When a gramophone is carried, the curved neck of its pickup is held down near the back wall of the case. Design the support that carries the holding clip.

- The seat's middle is the datum. The wall's inner face is upright, 16.5 mm from it.
- The neck, a 16 mm tube, runs parallel to the wall and slopes at 20 degrees. Its centre is 21.8 mm from the seat, measured square to the tube.
- On the seat stand a clip with a foot 15 x 10 mm and, through it, a rubber post with an M3 stud. The stud's nut goes underneath.
- The wall is 9 mm plywood. Its top edge is about level with the seat's middle.
- Freeing the neck pulls on the seat with 20 N; a careless push presses with 50 N.

Indoor use; 3,000 a year.

The wall stops at seat height, so the support has to hang from below: an angle with a short seat and a leg 34 mm long down the wall. The whole angle is screwed on at 20 degrees, which squares the seat to the neck without a second bend.

It is 2 mm DC01 steel, 16 mm wide, so the clip's foot is fully carried. A push of 50 N at 15.5 mm from the leg's middle gives 775 N mm. At the upper screw hole, where 12.8 mm of width is left, that is 775 / (12.8 x 2² / 6) = 91 MPa.

One 3.2 mm hole in the seat passes the M3 stud. Two more in the leg, 14 and 28 mm below the seat, take 3 mm wood screws well under the wall's edge.

The blank is laser-cut, bent once at an inner radius of 2 mm, tumbled and nickel-plated.

CAD program (CadQuery, mm):

```python
"""Arm rest."""

import cadquery as cq

LENGTH = 420
PLY = 9
CLOTH = 0.5
OUT_Y = LENGTH / 2 - CLOTH
IN_Y = OUT_Y - PLY
CLEAR_3 = 3.2
REST_T = 2
REST_W = 16
REST_HOLES = (14, 28)
ARM_AT = (-108, -112)
NECK_R = 32
NECK_LEG = 40
REST_REACH = IN_Y + ARM_AT[1] - (NECK_LEG + NECK_R)

back = REST_REACH - REST_T
foot = -REST_HOLES[1] - 6
rest = (
    cq.Workplane("XZ")
    .polyline([(-8, 0), (REST_REACH, 0), (REST_REACH, foot), (back, foot), (back, -REST_T), (-8, -REST_T)])
    .close()
    .extrude(REST_W / 2, both=True)
    .edges(cq.selectors.NearestToPointSelector((REST_REACH, 0, 0)))
    .fillet(2 * REST_T)
    .edges(cq.selectors.NearestToPointSelector((back, 0, -REST_T)))
    .fillet(REST_T)
)
rest = rest.faces(">Z").workplane(origin=(0, 0, 0)).hole(CLEAR_3, REST_T)
rest = (
    rest.faces(">X")
    .workplane(origin=(0, 0, 0))
    .pushPoints([(0, -z) for z in REST_HOLES])
    .hole(CLEAR_3, REST_T)
)

result = rest
```
